The hollow foot of a robot arm is open underneath, and loose cable cores lie inside. Close it, so that they can't be pinched against the mounting plate.

Measured from the plate, z = 0, the foot has a round recess 120 mm across and 4 mm deep. Its ceiling is a ledge with a 92 mm opening and four M3 threads on radius 51, at 45° and every 90°. The screws have button heads 1.65 mm high. An earth screw in the same ledge ends 0.3 mm above the ceiling. Nothing may touch the plate. The only load is the weight of the cores and a push by hand during wiring. One per arm, 1000 a year.

A flat disc does this, laser-cut from 5052-H32 sheet; no tool is worth making for so plain an outline.

The depth sets the thickness. With 1.5 mm of sheet and 1.65 mm of screw head, 4 - 1.5 - 1.65 = 0.85 mm stays free above the plate. A 3 mm sheet would let the heads touch it.

The disc is 119.2 mm across, so it drops into the recess with 0.4 mm all round. Four 3.4 mm holes on radius 51 give the M3 screws enough play to find their threads. It needs no hole for the earth screw, which ends above it. Tumbling takes off the laser's burr, which could otherwise keep the disc from lying flat on the ledge.

The part in CadQuery (millimetres):

```python
"""Foot cover. Here z = 0 is the disc's lower face, which lies 2.5 mm above the mounting plate."""

import math
import cadquery as cq

CLEARANCE = {3: 3.4, 4: 4.5, 5: 5.5, 6: 6.6, 8: 9}
COVER = 1.5
FOOT_COVER_R = 60
FOOT_SCREW_R = 51


def polar(r, angle):
    return r * math.cos(math.radians(angle)), r * math.sin(math.radians(angle))


def circle_points(r, n):
    """n places on a circle, which straddle the x axis."""
    return [polar(r, (k + 0.5) * 360 / n) for k in range(n)]


COVER_SCREWS = circle_points(FOOT_SCREW_R, 4)

cover = (
    cq.Workplane("XY")
    .circle(FOOT_COVER_R - 0.4)
    .pushPoints(COVER_SCREWS)
    .circle(CLEARANCE[3] / 2)
    .extrude(COVER)
)

result = cover
```
